A drone's fuselage hangs on a box spar under its roof; this frame stands against the spar's front. Datum: centreline x 0, ground z 0; both sides alike.

- Fuselage skin: about z 146 to 768, x 422; wing roots reach x 674 near z 703.
- Spar: 63.5 high, centre z 713.5. Sleeves of 9.5 diameter at x 88 and 210; slings 25 × 1.6 wrap spar and frame at x 135.
- Cargo passage: 430 wide at z 232, 644 at 380, 684 at 668, with rounded corners above the floor.
- Keels 25.4 square at (110, 219.3); tubes 15.9 at (362, 600).
- Shelf tenons: x 288–318, z 310–316; x 338–370, z 464–470.
- Cables: 9 mm at (40, 192); two of 4.5 at (365, 630), on the +x side only.
- Bilge water must pass.
- Load: about 1.7 kN between spar and skin.
- 200 a year.

One sheet has to tie the spar, the skin and the floor beams together around a large hole. I cut it from 6 mm plywood by laser: it is light, bonds well along its edge, and every slot comes out in one cut without tooling.

The outer edge follows the skin with 0.12 mm for adhesive. The four upper corners of the cargo opening have 60 mm radii, where a ring frame would otherwise crack; the two at the floor stay sharp. Tenon slots have 0.2 mm of play, so the shelves locate themselves.

Slots of 28 × 4.5 mm above and below the spar pass the slings. The lower ones leave only about 9 mm of wood over the cargo opening, so the frame relies on its bond to the spar there. Two windows of 110 × 34 mm lighten each wing root. A half-round notch, 12 mm wide, at the lowest point of the edge lets water through.

CAD program (CadQuery, mm):

```python
"""Front spar frame."""

import math
import cadquery as cq

SIDES = (1, -1)  # left, right; or upper, lower
BOND, SEAM = 0.12, 0.09  # an adhesive line; half of that between two half shells
WING_Z, TAIL_Z = 703, 420  # chord planes
NOSE_Y = -1195
TAIL_END_Y = 1625
JOINT_X = 675  # where the wings plug into the stubs
HULL = [(NOSE_Y, 0, 455, 455, 455, 3, 0.3),
        (NOSE_Y, 100, 490, 455, 385, 4, 0.4),
        (-1135, 255, 555, 468, 270, 6, 0.5),
        (-970, 355, 635, 515, 200, 8, 0.5),
        (-760, 410, 698, 580, 180, 8, 0.42),
        (-540, 428, 738, 655, 168, 7, 0.32),
        (-380, 432, 757, WING_Z, 160, 5, 0.2),
        (-270, 430, 764, WING_Z, 155, 4, 0.15),
        (-50, 422, 768, WING_Z, 146, 3.5, 0.12),
        (170, 400, 760, WING_Z, 142, 3, 0.12),
        (300, 375, 746, WING_Z, 140, 3, 0.12),
        (520, 338, 712, 600, 138, 3, 0.15),
        (760, 316, 660, 450, 145, 3.2, 0.2),
        (940, 298, 612, TAIL_Z, 185, 3.2, 0.22),
        (1120, 245, 552, TAIL_Z, 255, 3, 0.22),
        (1300, 180, 492, TAIL_Z, 330, 2.6, 0.2),
        (1430, 100, 468, TAIL_Z, 368, 2.2, 0.1),
        (1510, 50, 466, TAIL_Z, 374, 2, 0),
        (TAIL_END_Y, 44, 464, TAIL_Z, 376, 2, 0)]
STUB_TIP, STUB_ROOT = (690, 200), (420, 250)  # the stub's loft closes past the joint, and fades into the roof: x, length
WING_END = 2700
WING_ROOT, WING_TIP = (0, -250, 194, 46, 24), (WING_END, 0, 167, 11, 7)  # x, leading edge, trailing edge, height above and below the chord
FOIL_FULLNESS = (0.96, 0.48, 0.42, -0.08)  # a laminar section, thickest at 37% of the chord
SLEEVE_HOLE = 9.6
SPAR_Y = -45
SPAR_Z = (10.5, 5.3)
CENTRE_BOX = (31.75, 63.5)
FRAME_T = 6
SPAR_FRAME_Y = tuple(SPAR_Y + side * (CENTRE_BOX[0] + FRAME_T) / 2 for side in (-1, 1))
FLOOR_Z = 232
HOLD = [(215, FLOOR_Z), (322, 380), (342, 668)]  # half of the cargo passage's section: x, z
KEEL_X = 110
KEEL = 25.4
LONGERON_X, LONGERON_Z, LONGERON_D = 362, 600, 15.875
TIE_Z = (316, 470)
BAY_TENONS = ((288, 318), (338, 370))
BAY_Z = tuple(z - FRAME_T for z in TIE_Z)  # undersides of the shelves' tenons
BRIDLE_X = 135
BRIDLE_SLOT = (28, 4.5)
CHUTE_BOLT_X = 210
COMPUTER_BOLT_X = 88
LOOM_HOLES = [(290, 688), (40, 192), (365, 630), (368, 560)]  # x, z of the aircraft's cable ways; only the second (signals) and the third (the tail's power) pass this frame


def between(table, at):
    """The row of a table at a value of its first column."""
    k = min(max(sum(row[0] <= at for row in table), 1), len(table) - 1)
    a, b = table[k - 1], table[k]
    return tuple(u + (v - u) * (at - a[0]) / (b[0] - a[0]) for u, v in zip(a, b))


def faired(rows, times=7):
    """Close rows on the cubic curve that the control rows span."""
    for _ in range(times):
        middles = [tuple((u + v) / 2 for u, v in zip(a, b)) for a, b in zip(rows, rows[1:])]
        eased = [tuple((u + 2 * v + w) / 4 for u, v, w in zip(*three)) for three in zip(middles, rows[1:], middles[1:])]
        rows = [rows[0], *(row for pair in zip(middles, eased) for row in pair), middles[-1], rows[-1]]
    return rows


def crossing(inside, near, far):
    """Where inside() ends, between near and far."""
    for _ in range(20):
        middle = (near + far) / 2
        near, far = (middle, far) if inside(middle) else (near, middle)
    return near


def steps(first, last, count):
    return [first + (last - first) * k / count for k in range(count + 1)]


HULL_LINES = faired(HULL)


def fullness(along):
    """An aerofoil's height over that of an ellipse; along is -1 at the leading edge and 1 at the trailing edge."""
    along = min(max(along, -1), 1)
    return FOIL_FULLNESS[0] - sum(c * along ** (k + 1) for k, c in enumerate(FOIL_FULLNESS[1:]))


def wing_row(x):
    return between([WING_ROOT, WING_TIP], x)


def chine(y):
    return between(HULL_LINES, y)[3]


def hull_column(x, y, side):
    """Says for a height above (side 1) or below the chine whether it lies inside the fuselage or its blended wing stubs."""
    _, wide, crown, mid, keel, sharp, lean = between(HULL_LINES, y)
    _, lead, trail, over, under = wing_row(abs(x) - JOINT_X)
    square = min(sharp - 2, 1)
    deep, sharp, lean, arch = (crown - mid, sharp, lean, 0.3 * square) if side > 0 else (mid - keel, 2 + 2 * square, 0.27 * square, 0.1 * square)
    across, along = abs(x) / wide, (2 * y - lead - trail) / (trail - lead)
    stub = along ** 2 + (max(abs(x) - STUB_TIP[0], 0) / STUB_TIP[1]) ** 3 + (max(STUB_ROOT[0] - abs(x), 0) / STUB_ROOT[1]) ** 3
    thick, spread = (over if side > 0 else under) * fullness(along), 1.25 + 0.55 * math.tanh(along)
    thick *= 1 + (0.8 if side > 0 else 2.5) * (max(600 - abs(x), 0) / 200) ** 2 * (side < 0 or max(min(along, 1), 0) ** 2)

    def inside(high):
        high = max(high - SEAM, 0)
        up = high / deep
        body = ((across * (1 + lean * (math.hypot(up, 0.15) - 0.15))) ** sharp + (up * (1 + arch * across ** 2)) ** sharp) ** (1 / sharp)
        wing = math.sqrt(stub + (high / thick) ** 2)
        return max(1 - (body - 1) / 0.42, 0) ** 3 + max(1 - (wing - 1) / spread, 0) ** 3 > 1
    return inside


def hull_z(x, y, side):
    """The height of the fuselage's inner mould line, on top (side 1) or underneath."""
    return chine(y) + side * crossing(hull_column(x, y, side), 0, 700)


def both_sides(*points):
    return [(side * x, y) for x, y in points for side in SIDES]


def frame_arc(y, thickness, side, gap=BOND):
    """A frame's edge from right to left, on the upper or the lower shell."""
    faces = (y - thickness / 2, y + thickness / 2)
    inside = lambda x, z: all(hull_column(x, v, 1 if z > chine(v) else -1)(abs(z - chine(v))) for v in faces)
    rim, level = crossing(lambda x: inside(x, chine(y)), 0, JOINT_X - 1), chine(y)
    edge = lambda t: (x := rim * math.sin(t), side * max(min(side * hull_z(x, v, side) for v in faces), side * level + 3))
    turns = steps(0, math.pi / 2, 80)
    fine = [edge(t) for t in turns]
    run = [0]
    for a, b in zip(fine, fine[1:]):
        run.append(run[-1] + math.dist(a, b))
    half = [edge(between(list(zip(run, turns)), s)[1]) for s in steps(0, run[-1], 26)]
    half[-1] = (crossing(lambda x: inside(x, half[-1][1]), 0, rim), half[-1][1])
    arc = [cq.Vector(-x, z) for x, z in half[:0:-1]] + [cq.Vector(x, z) for x, z in half]
    ways = [(arc[min(k + 1, len(arc) - 1)] - arc[max(k - 1, 0)]).normalized() for k in range(len(arc))]
    return [(p.x + side * gap * w.y, p.y - side * gap * w.x) for p, w in zip(arc, ways)]


def across():
    """x and z, as seen from the nose, on the frame's rear face."""
    return cq.Workplane("XZ", origin=(0, FRAME_T / 2, 0))


def whole_frame(y):
    upper, lower = frame_arc(y, FRAME_T, 1), frame_arc(y, FRAME_T, -1)[::-1]
    return (
        across()
        .moveTo(*upper[0]).spline(upper[1:], includeCurrent=True)
        .lineTo(*lower[0]).spline(lower[1:], includeCurrent=True)
        .close()
        .extrude(FRAME_T)
        # Lets water pass a frame on its way to the drain.
        .pushPoints([(0, hull_z(0, y, -1))]).circle(12 / 2).cutBlind(FRAME_T)
        .pushPoints(both_sides((KEEL_X, FLOOR_Z - KEEL / 2))).rect(KEEL + 0.3, KEEL + 0.3).cutBlind(FRAME_T)
        .pushPoints(both_sides(LOOM_HOLES[1])).circle(16 / 2).cutBlind(FRAME_T)
    )


def spar_frame(y):
    hold = (
        across()
        .polyline(HOLD + [(-x, z) for x, z in HOLD[::-1]]).close()
        .extrude(FRAME_T)
        .edges("|Y and (not <Z)").fillet(60)
    )
    windows = (
        across()
        .pushPoints(both_sides(*((x, WING_Z + SPAR_Z[0]) for x in (450, 585))))
        .rect(110, 34)
        .extrude(FRAME_T)
        .edges("|Y").fillet(16)
    )
    bolts = both_sides(*((x, WING_Z + SPAR_Z[0]) for x in (CHUTE_BOLT_X, COMPUTER_BOLT_X)))
    bridles = both_sides(*((BRIDLE_X, WING_Z + SPAR_Z[0] + side * (CENTRE_BOX[1] + BRIDLE_SLOT[1]) / 2) for side in SIDES))
    return (
        whole_frame(y)
        .cut(hold)
        .pushPoints(both_sides((LONGERON_X, LONGERON_Z))).circle((LONGERON_D + 0.25) / 2).cutBlind(FRAME_T)
        .pushPoints(both_sides(LOOM_HOLES[2])).circle(14 / 2).cutBlind(FRAME_T)
        .pushPoints(bolts).circle((SLEEVE_HOLE + 0.2) / 2).cutBlind(FRAME_T)
        .cut(windows)
        .pushPoints(both_sides((165, 196))).circle(36 / 2).cutBlind(FRAME_T)
        .pushPoints(bridles).rect(*BRIDLE_SLOT).cutBlind(FRAME_T)
    )


frame = spar_frame(SPAR_FRAME_Y[0])
for (first, last), z in zip(BAY_TENONS, BAY_Z):
    frame = (
        frame
        .pushPoints(both_sides(((first + last) / 2, z + FRAME_T / 2)))
        .rect(last - first + 0.2, FRAME_T + 0.2)
        .cutBlind(FRAME_T)
    )

result = frame
```
